This part holds a humanoid robot's first arm drive between the front and back plates of its torso frame. Take the arm's axis as datum. The frame plates' inner faces are 56 mm in front of it and behind it, and their straight outer edges run from 50 mm below the axis to 31 mm above. An air baffle passes 53 mm above.

The drive has a 67 mm spigot 2 mm long and six M4 screws on a 78 mm circle. Its 62 mm output turns inside the spigot and stands 9 mm beyond the seating face. A plastic shoulder plate needs two M3 threads, 63 mm below the axis and 20 mm to each side. With 5 kg held straight out sideways the arm loads the part with about 110 N m about the front-to-back axis. The drive adds up to 120 N m about its own. Two per robot makes 600 a year.

The arm held out sideways is the hard case. It tries to turn the part in its joints with the two frame plates, about 55 N m each, and only friction resists.

I use an 8 mm plate of 6061-T6, 112 mm wide, with five M4 threads in each edge. They lie in pairs near the ends and one between, at 35, 25, 0, 25 and 35 mm from their middle. At 4.5 kN a screw and a friction of 0.15 that holds 0.12 × 4,500 × 0.15 = 81 N m. Even spacing over the same length would give 71.

The drive's spigot sits in a 67 mm H7 bore. Its screw heads are sunk 4 mm, flush with the face, and the output stands 1 mm clear of the plate. Corners are cut off above and below where nothing is fastened. The plate is milled in two set-ups, and a jig guides the edge threads.

The model, in CadQuery:

```python
"""Shoulder mount, the robot's right one. x points outward along the arm's axis, y forward and z up; the axis lies at y = 0, z = 385, and the plate's outer face at x = 118."""

import cadquery as cq

SHOULDER_Z = 385
LEAD_IN = 0.3
PITCH = {2.5: 0.45, 3: 0.5, 4: 0.7, 5: 0.8, 6: 1.0, 8: 1.25}
CLEAR = {2.5: 2.9, 3: 3.4, 4: 4.5, 5: 5.5, 6: 6.6, 8: 9.0}
HEAD = {2.5: 4.5, 3: 5.5, 4: 7.0, 5: 8.5, 6: 10.0, 8: 13.0}  # ISO 4762
HEAD_ROOM = 0.6  # a counterbore over its head
OVAL_X = (118, 146)
FRAME_Y = 56  # inner face of the torso's front and back plates

OVAL_SCREWS = [(y, 322) for y in (-20, 20)]

# The size 25 drive: its plate, its seat and the bolt circle of its mount
PLATE_T = 8
SEAT_D = 67
MOUNT_PCD, MOUNT_COUNT, MOUNT_M = 78, 6, 4

SIDE_X = OVAL_X[0]
SIDE_SCREW_Z = (340, 350, 375, 400, 410)  # a pair at each end of the joint, where they hold the arm's moment best
SIDE_M, SIDE_DEPTH = 4, 9.5

half = [(30, 312), (FRAME_Y, 335), (FRAME_Y, 416), (26, 433)]
outer_face = cq.Workplane("YZ", origin=(SIDE_X, 0, 0))
drive_axis = cq.Workplane("YZ", origin=(SIDE_X, 0, SHOULDER_Z))

plate = (
    outer_face
    .polyline(half + [(-y, z) for y, z in half[::-1]])
    .close()
    .extrude(-PLATE_T)
)

# In the link's wall: the H7 pilot bore and the bolt circle for the drive's housing
plate = plate.copyWorkplane(drive_axis).hole(SEAT_D)
plate = plate.faces("<X").edges("%CIRCLE").chamfer(LEAD_IN)
plate = (
    plate.copyWorkplane(drive_axis)
    .polarArray(MOUNT_PCD / 2, 0, 360, MOUNT_COUNT)
    .cboreHole(CLEAR[MOUNT_M], HEAD[MOUNT_M] + HEAD_ROOM, MOUNT_M)
)

# Blind threads in both side faces, drilled three pitches deeper
core_d = SIDE_M - PITCH[SIDE_M]
core_depth = SIDE_DEPTH + 3 * PITCH[SIDE_M]
plate = (
    plate.copyWorkplane(cq.Workplane("XZ", origin=(SIDE_X - 4, -FRAME_Y, 0)))
    .pushPoints([(0, z) for z in SIDE_SCREW_Z])
    .cboreHole(core_d, SIDE_M, SIDE_DEPTH, core_depth)
    .copyWorkplane(cq.Workplane("ZX", origin=(SIDE_X - 4, FRAME_Y, 0)))
    .pushPoints([(z, 0) for z in SIDE_SCREW_Z])
    .cboreHole(core_d, SIDE_M, SIDE_DEPTH, core_depth)
)

# Through threads
plate = plate.copyWorkplane(outer_face).pushPoints(OVAL_SCREWS).hole(3)

result = plate
```
